- Flexible edge of a 5 inch outdoor woofer. It lets the cone move and closes the ring between cone and basket to rain and water jets.
- Datum: front face of the basket's flange, z rearward, radii from the axis.
- Cone: rim at 46.9 mm radius and z = 1, front face sloping inward and back at 26 degrees.
- Basket: the flange is flat from 58 mm radius outward. Screw heads begin at 62.7 mm.
- Cone travel: 2.5 mm each way, without stretching this part.
- Sun through a grille, -20 to +40 C.
- Quantity: 20,000 a year.

EPDM suits this place: it is watertight, stands sun and stays flexible in the cold. An open foam edge would soak. Compression moulding gives an even 0.8 mm skin, with flash only at the two edges, away from the part that flexes.

Between radii 48 and 56 mm I form a single half roll that bulges 4 mm forward. Its arc is about 11.5 mm long. At full travel the straight distance across it is only 8.5 mm, so the rubber rolls and does not stretch.

The inner lip follows the cone's slope from 44.5 mm radius and laps the cone's front by 2.4 mm. The outer lip lies flat on the flange and ends at 62 mm radius, 0.7 mm short of the screw heads.

The part in FreeCAD (millimetres):

```python
"""Surround."""

import math

import FreeCAD as App
import Part
from FreeCAD import Vector

NECK_R = 12.9
SURROUND_T = 0.8
CONE = [(49, 0), (NECK_R, 17.5), (NECK_R, 19.5)]
ROLL_R, ROLL_W, ROLL_H = 52, 8, 3.2


def cone_z(r):
    (r0, z0), (r1, z1) = CONE[:2]
    return z0 + (z1 - z0) * (r - r0) / (r1 - r0)


inner, outer = ROLL_R - ROLL_W / 2, ROLL_R + ROLL_W / 2
thickness = SURROUND_T

# upper side of the profile: lip, roll, flat rim
lip_start, lip_end = [Vector(r, 0, cone_z(r)) for r in (inner - 3.5, inner)]
rim_start = Vector(outer, 0, 0)
roll = Part.Arc(lip_end, Vector(ROLL_R, 0, -ROLL_H), rim_start).toShape()
center = roll.Curve.Center
under_r = roll.Curve.Radius + thickness

# underside of the lip, up to where it meets the underside of the roll
along = (lip_end - lip_start).normalize()
down = Vector(along.z, 0, -along.x)
under_start = lip_start + down * thickness
to_center = center - under_start
reach = to_center.dot(along) - math.sqrt(under_r**2 - to_center.dot(down) ** 2)
under_inner = under_start + along * reach

# underside of the rim meets the underside of the roll
under_outer = Vector(
    center.x + math.sqrt(under_r**2 - (center.z + thickness) ** 2), 0, -thickness
)
under_roll = Part.Arc(
    under_outer, Vector(center.x, 0, center.z - under_r), under_inner
).toShape()

lip = Part.makePolygon([under_inner, under_start, lip_start, lip_end])
rim = Part.makePolygon(
    [
        rim_start,
        Vector(outer + 6, 0, 0),
        Vector(outer + 6, 0, -thickness),
        under_outer,
    ]
)
profile = Part.Wire(lip.Edges + [roll] + rim.Edges + [under_roll])

result = Part.Face(profile).revolve(Vector(0, 0, 0), Vector(0, 0, 1), 360)
Part.show(result)
```
